Fitters guide and check a toothed belt through a 44 × 20 mm opening with 5 mm corners in a robot's elbow housing, and this part closes it against dust and splashing water afterwards. The opening lies in a flat seat 67 mm long, which reaches 15 mm to one side of the opening's middle and 21 mm to the other, with an M4 thread 27 mm to each side of the middle along its length; a 1 mm rubber gasket goes between. There is no load beyond the gasket's squeeze, it comes off only for service, and each robot has two openings, so 2,000 are needed a year.

A flat plate is all this needs, so it is laser-cut from 5052 sheet, tumbled to take off the sharp edges and painted.

It measures 65 × 29 mm with 5 mm corners. Lengthwise that fits the seat with 1 mm to spare at each end, and across it leaves 6.5 mm on the wider side, where a blade can lift it off the gasket. It overlaps the opening by 4.5 mm along the sides and 10.5 mm at the ends, where the screws are.

Two 4.5 mm holes clear the M4 screws. Each leaves 2.7 mm of sealing width toward the opening and 3.2 mm toward the edge. With only two screws, 54 mm apart, the sheet must stay flat between them; it is 2 mm thick.

CAD program (CadQuery, mm):

```python
"""Hatch lid."""

import cadquery as cq

HATCH_LID = (65, 29, 5)
HATCH_SCREWS = [(-27, 0), (27, 0)]
LID_T = 2

w, h, r = HATCH_LID

result = (
    cq.Workplane("XY")
    .box(w, h, LID_T, centered=(True, True, False))
    .edges("|Z")
    .fillet(r)
    .pushPoints(HATCH_SCREWS)
    .circle(4.5 / 2)
    .cutThruAll()
)
```
